- Four upright posts carry a boat's feed hopper. Horizontal pieces tie them together outside, in rings of four.
- Sixty a year, so one shape should serve every side.
- Datum: midway between two posts, on their outer faces, at the ring's middle height.
- Posts: 22 mm square, at 230 mm centres both ways.
- Each post has pilot holes for 3 × 30 mm wood screws. Seen from outside, the left post's is 6 mm below the ring's middle and the right post's 6 mm above, so that screws from two sides miss each other. The pilots are 18.5 mm deep.
- Each ring should close at its corners, with no post showing.
- Load: with the boat tipped 30°, 7.5 kg of feed pushes the tower sideways with about 40 N, which bends a rail's ends with about 2 N m.
- Rain, sun and splash.

Strength asks little: 2 N m on a 30 × 12 mm batten is 2,000/(12·30²/6) ≈ 1.1 MPa. Cedar takes that easily, is light high up on a boat and lasts outdoors. The 30 mm height mainly gives the glued joint on each post enough area to resist racking.

I avoid mitres. The rail runs from 126 mm on one side, flush with the post, to 138 mm on the other, where it covers the end of its neighbour. Four identical 264 mm pieces then chase each other round the tower and close every corner with plain square cuts.

The thickness follows the screws: through 12 mm, a 30 mm screw goes 18 mm into the post, just short of the pilot's end. The two 3.2 mm holes are staggered 6 mm down and up to match the pilots, and countersunk so that the heads lie flush.

CAD program (CadQuery, mm):

```python
"""Rail. Each rail covers the end of the next. z = 0 lies on the posts."""

import cadquery as cq

SIDES = (-1, 1)  # left, right, seen from outside
WOOD_HOLE = 3.2
WOOD_HEAD = 6
POST = 22
POST_X = 115
RAIL_H, RAIL_T, RAIL_STAGGER = 30, 12, 6
RING_IN = POST_X + POST / 2
RING_OUT = RING_IN + RAIL_T
RAIL_SCREWS = [(s * POST_X, s * RAIL_STAGGER) for s in SIDES]  # staggered, so that they pass each other in the post

rail = (
    cq.Workplane("XY", origin=(-RING_IN, 0, 0))
    .box(RING_IN + RING_OUT, RAIL_H, RAIL_T, centered=(False, True, False))
    .copyWorkplane(cq.Workplane("XY", origin=(0, 0, RAIL_T)))
    .pushPoints(RAIL_SCREWS)
    .cskHole(WOOD_HOLE, WOOD_HEAD, 90)
)

result = rail
```
